Inside a small linear actuator, this piece joins a lead screw to the output shaft and is guided by the tube around it. Take its front face, against the shaft's collar, as datum.

- Tube: 15.0 mm bore; 25 mm travel.
- Guide ring: split, 12 mm inside, 3 mm long; it can spring over 13 mm.
- Shaft: spigot 3.97 x 6.5 mm with a groove all round, 3.2 mm across, at 4 mm. An M3 screw with a 2 mm dog enters it from below.
- Stop pin: stands upright at 2.5 mm, with an M2 stud 3.2 mm long below a 2.47 mm shank. The shank's foot is 5.4 mm from the axis.
- Lead screw: M2 stud, 3 mm long, on the axis at the rear.
- Screws enter the bore 13.5 mm behind the datum at the lower stop.
- 44 N thrust, 14 mN m torque, and 44 N on the stop pin at either end.
- Dry air; 1,500 a year.

Three threads and a socket in a piece this small call for free-cutting steel, and no etch gas gets here. So it is 303 stainless, turned, with the ring's groove and the shaft's socket cut in one chucking so that they share an axis.

The body is 14.4 mm across and stays 0.3 mm clear of the bore all round, so only the ring touches. The ring's groove is 3.1 mm wide, near the rear, in front of a lip 13 mm across that the ring can spring over. A length of 11 mm leaves 2.5 mm to the screws behind.

The shaft's socket is 7 mm deep, which leaves 4 mm of M2 thread for the lead screw. The stop pin's hole starts with a 2.5 mm seat, 1.8 mm deep. It backs the shank, so a hit on the stop doesn't bend the thin neck above the M2 thread. The dog screw's M3 thread comes in from the opposite side.

The part in CadQuery (millimetres):

```python
"""Slider."""

import cadquery as cq

EDGE = 0.3
FLAG_SEAT_D = 2.5  # the seat backs the thread's neck against bending
SHAFT_SPIGOT_D = 4
END_PLAY = 0.1
SLIDER_D = 14.4
SLIDER_L = 11
RING_SEAT_D = 12
RING_L = 3
RING_LIP_D = 13
RING_LIP_L = 0.7
SLIDER_SOCKET_L, SLIDER_LOCK_AT, SLIDER_PIN_AT, PIN_SINK, FUNNEL = 7, 4, 2.5, 1.8, 0.6
RING_GROOVE_W = RING_L + END_PLAY
RING_END = RING_LIP_L + RING_GROOVE_W


def above(h, z=0):
    """The plane on top of a piece, h above its axis, looking up."""
    return cq.Workplane(cq.Plane(origin=(0, h, z), xDir=(1, 0, 0), normal=(0, 1, 0)))


def below(h, z=0):
    """The plane under a piece, h below its axis, looking down."""
    return cq.Workplane(cq.Plane(origin=(0, -h, z), xDir=(1, 0, 0), normal=(0, -1, 0)))


slider = (
    cq.Workplane("XY")
    .circle(SLIDER_D / 2)
    .extrude(SLIDER_L - RING_END)
    .faces("<Z")
    .edges()
    .chamfer(EDGE)
    .faces(">Z")
    .workplane()
    .circle(RING_SEAT_D / 2)  # the guide ring's groove
    .extrude(RING_GROOVE_W)
    .faces(">Z")
    .workplane()
    .circle(RING_LIP_D / 2)
    .extrude(RING_LIP_L)
    .faces(">Z")
    .edges()
    .chamfer(EDGE)
)
slider = slider.faces(">Z").workplane().hole(2)
slider = slider.faces("<Z").workplane().hole(SHAFT_SPIGOT_D, SLIDER_SOCKET_L)
slider = slider.faces("<Z").edges(cq.selectors.RadiusNthSelector(0)).chamfer(FUNNEL)
slider = slider.copyWorkplane(above(SLIDER_D / 2, SLIDER_PIN_AT)).cboreHole(2, FLAG_SEAT_D, PIN_SINK, SLIDER_D / 2)
slider = slider.copyWorkplane(below(SLIDER_D / 2, SLIDER_LOCK_AT)).hole(3, SLIDER_D / 2)

result = slider
```
